Please design the pull for our cabinet's drawers. Each cabinet has three, so 180,000 a year, and they are the main bright detail on a plain painted box.

The pull sits on a flat sheet-metal front and is held by two M4 screws from behind, 96 mm apart. The screws stand 6.7 mm out of the front. The smallest front is 89 mm high. Four fingers must fit behind the pull, which takes 40 N in normal use. It may stand up to 40 mm proud. People brush past it, so it should have no sharp edges.

A bright, smooth shape with threads in its ends suits die-cast zinc, chrome plated. I make it a bow, 104 mm long and 10 mm high, standing 35 mm proud, within the 40 mm allowed. The room behind it is 88 mm wide at the front and 30.6 mm deep in the middle. It falls to about 19 mm beside the posts, which takes all four fingers. A bow 10 mm lower leaves only about 9 mm there, so three fingers go in fully and the fourth only with its tip.

The grip is about 4.25 mm thick all along, so it cools evenly. If the whole 40 N acts in the middle, the moment is at most 40 × 96/4 = 960 Nmm, and the stress there stays under 40 MPa.

The posts are 8 mm wide at their feet, centred on the screws, which leaves 2 mm of metal beside each M4 thread. The threads are 8.6 mm deep, so a screw standing out 6.7 mm doesn't bottom.

The bow draws from the die square to the drawer front, with 1° of draft on its upper and lower sides. The outer edges are rounded to 0.8 mm for passing hands and for even plating. The die's halves meet along the edges around the finger room and leave them sharp, and the fingers pull on them. So these edges are rounded too, to 0.5 mm, ground and polished on before plating. The threads are cut after casting.

The part in FreeCAD (millimetres):

```python
"""Handle. Stands on z = 0 and is drawn from the die along z."""

import FreeCAD as App
import Part
from FreeCAD import Vector
from math import radians, tan

HANDLE_L, HANDLE_H, HANDLE_T, HANDLE_POST = 104, 10, 4.5, 8
HANDLE_END, HANDLE_SLOPE, HANDLE_R, HANDLE_EDGE = 21, 19, 70, 0.8
ROOM_EDGE = 0.5  # around the finger room, ground and polished on before plating
HANDLE_PITCH, HANDLE_THREAD, HANDLE_BORE = 96, (4, 8.6), (3.3, 9.7)  # M4 at the standard 96 centres: diameter and depth


def prism(points, direction):
    """Closed outline through the points, extruded."""
    return Part.Face(Part.makePolygon(points + points[:1])).extrude(direction)


def bow(drop, half, lean):
    """Body of the handle's outline, or of the room under it: two flanks and a crown.

    The ends lean inwards by the given angle.
    """
    slope = tan(radians(HANDLE_SLOPE))
    draft = tan(radians(lean))
    peak = HANDLE_END + HANDLE_L / 2 * slope - drop
    end = (peak - half * slope) / (1 - draft * slope)
    top = half - end * draft
    points = [(-half, 0), (half, 0), (top, end), (0, peak), (-top, end)]
    return prism([Vector(x, HANDLE_H, z) for x, z in points], Vector(0, -2 * HANDLE_H, 0))


def cross_edges(body):
    """The edges of a bow that run along y, from the lowest to the highest."""
    edges = [e for e in body.Edges if abs(e.CenterOfMass.y) < 0.01]
    return sorted(edges, key=lambda e: e.CenterOfMass.z)


def handle_room():
    """The room for the fingers, between the posts."""
    half = HANDLE_L / 2 - HANDLE_POST
    body = bow(HANDLE_T, half, lean=3)
    body = body.makeFillet(1.5, cross_edges(body)[-3:-1])
    return body.makeFillet(HANDLE_R - HANDLE_T, cross_edges(body)[-1:])


tapped = True

outline = bow(0, HANDLE_L / 2, lean=1)
outline = outline.makeFillet(HANDLE_R, cross_edges(outline)[-1:])

# The upper and lower sides lean inwards by 1 degree too
height = 3 * HANDLE_END
foot = HANDLE_H / 2
head = foot - height * tan(radians(1))
sides = prism(
    [Vector(-HANDLE_L, y, z) for y, z in [(-foot, 0), (foot, 0), (head, height), (-head, height)]],
    Vector(2 * HANDLE_L, 0, 0),
)

handle = outline.common(sides)
edges = [
    e for e in handle.Edges
    if e.CenterOfMass.z > 1
    and (abs(e.CenterOfMass.y) > 1 or abs(e.CenterOfMass.x) > HANDLE_PITCH / 2)
]
room = handle_room()
handle = handle.makeFillet(HANDLE_EDGE, edges).cut(room)

# The edges that the fingers pull on: where the room meets the upper and lower sides
edges = [
    e for e in handle.Edges
    if e.CenterOfMass.z > 1 and abs(e.CenterOfMass.y) > 1 and e.distToShape(room)[0] < 0.01
]
handle = handle.makeFillet(ROOM_EDGE, edges)

if tapped:
    for d, depth in (HANDLE_THREAD, HANDLE_BORE):
        for x in (-HANDLE_PITCH / 2, HANDLE_PITCH / 2):
            handle = handle.cut(Part.makeCylinder(d / 2, depth, Vector(x, 0, 0)))

result = handle
Part.show(result)
```
